A right-angle gearmotor hangs outside the left wall of a sealed robot hull and drives a chain inside. Please design the plate between motor and wall, on which the motor slides to tension the chain. Ten a year.

Origin: the motor's axis in its nominal place, on the wall's outer face; y rearward, z up, in mm.

- Motor face: 56 across, pilot 28, four M5 threads on a 40 circle at 45°
- Wall: 30 opening centred at y 2.5; M5 threads at (-31,-18), (-37,5) and (46,33), reached from outside with the motor in place
- Travel: y -2 to +7
- Webs stand out from the wall below and above the plate: the lower one's top is at z -32; the upper one's underside passes y 0, z 35.5 and rises rearward at 23°
- An M6 jack screw pushes rearward at z -3, 6 off the wall, its tip at y -52 in the nominal place

The chain pulls 730 N, forward and 25° upward. Outside is wet and gritty, and both joints must keep IP54 at any setting.

Both joints must seal while the plate can still slide, so each face has an O-ring in a groove and seats metal to metal. A gasket would creep and let the chain go slack. The grooves are 1.5 mm deep for 2 mm cord, a squeeze of a quarter.

The ring against the wall has a 52 mm bore. That encloses the wall's opening at both ends of the travel, and also the motor's four screws, which are sunk 5.5 mm into this face. The motor's side has a 48 mm ring, which lies within the 56 mm head and outside its screws.

Three slots, 5.5 × 14.5 mm, give the 9 mm of travel. They lie outside the rings, so thread-locker has to seal the screws' threads through the wall. Slackening the screws breaks that seal: after each new setting they come out one at a time, are cleaned and go back with fresh thread-locker. They also lie beyond the motor's head, where a key reaches them. The front edge is flat at y -52 for the jack screw, which takes the forward part of the chain's pull, 660 N, instead of leaving it to friction. The slots' sides limit any upward shift.

The plate is 10 mm 6061-T6: laser-cut, then milled for grooves, sinks and the pilot's bore, whose 0.05 mm of play a laser can't hold.

The model, in CadQuery:

```python
"""Left motor mount. x runs rearward and y up, which are the brief's y and z; z = 0 lies on the hull, and the motor is on +z. The gearhead's screws are sunk inside both O-rings."""

import math
import cadquery as cq

CLEARANCE = {3: 3.4, 4: 4.5, 5: 5.5, 6: 6.6, 8: 9.0}
PILOT_PLAY = 0.05
MOTOR_PILOT = 28
MOTOR_PCD = 40
MOTOR_SINK = (9.5, 5.5)
MOUNT_T, MOUNT_R, MOUNT_FRONT, MOUNT_TRAVEL = 10, 4, -52, (-2, 7)  # the travel takes up 2.7 % of wear
MOUNT_OUTLINE = [(MOUNT_FRONT, -10), (-44, -30), (18, -30), (56, 28), (56, 41), (20, 41), (MOUNT_FRONT, 10.5)]
MOUNT_SCREWS = [(-31, -18), (-37, 5), (46, 33)]  # the wall's threads, from the motor's axis in its nominal place
MOUNT_MID, MOUNT_SLOT = sum(MOUNT_TRAVEL) / 2, (CLEARANCE[5], MOUNT_TRAVEL[1] - MOUNT_TRAVEL[0] + CLEARANCE[5])
MOUNT_RING = 52
HEAD_RING = 48
RING_GROOVE = (2.7, 1.5)


def circle_of(pcd, count=4, start=45):
    """Points on a bolt circle."""
    return [(pcd / 2 * math.cos(math.radians(start + k * 360 / count)), pcd / 2 * math.sin(math.radians(start + k * 360 / count))) for k in range(count)]


def about(centre, points):
    return [(centre[0] + a, centre[1] + b) for a, b in points]


mount = (
    cq.Workplane("XY")
    .polyline(MOUNT_OUTLINE)
    .close()
    .extrude(MOUNT_T)
    .edges("|Z")
    .fillet(MOUNT_R)
    .faces(">Z")
    .workplane(origin=(0, 0, 0))
    .circle((MOTOR_PILOT + PILOT_PLAY) / 2)
    .pushPoints(about((-MOUNT_MID, 0), MOUNT_SCREWS))
    .slot2D(*MOUNT_SLOT[::-1])
    .cutThruAll()
    .faces("<Z")
    .workplane(origin=(0, 0, 0))
    .pushPoints(circle_of(MOTOR_PCD))
    .cboreHole(CLEARANCE[5], *MOTOR_SINK)
)
for bore, z in ((MOUNT_RING, 0), (HEAD_RING, MOUNT_T - RING_GROOVE[1])):
    groove = (
        cq.Workplane("XY", origin=(0, 0, z))
        .circle(bore / 2 + RING_GROOVE[0])
        .circle(bore / 2)
        .extrude(RING_GROOVE[1])
    )
    mount = mount.cut(groove)

result = mount
```
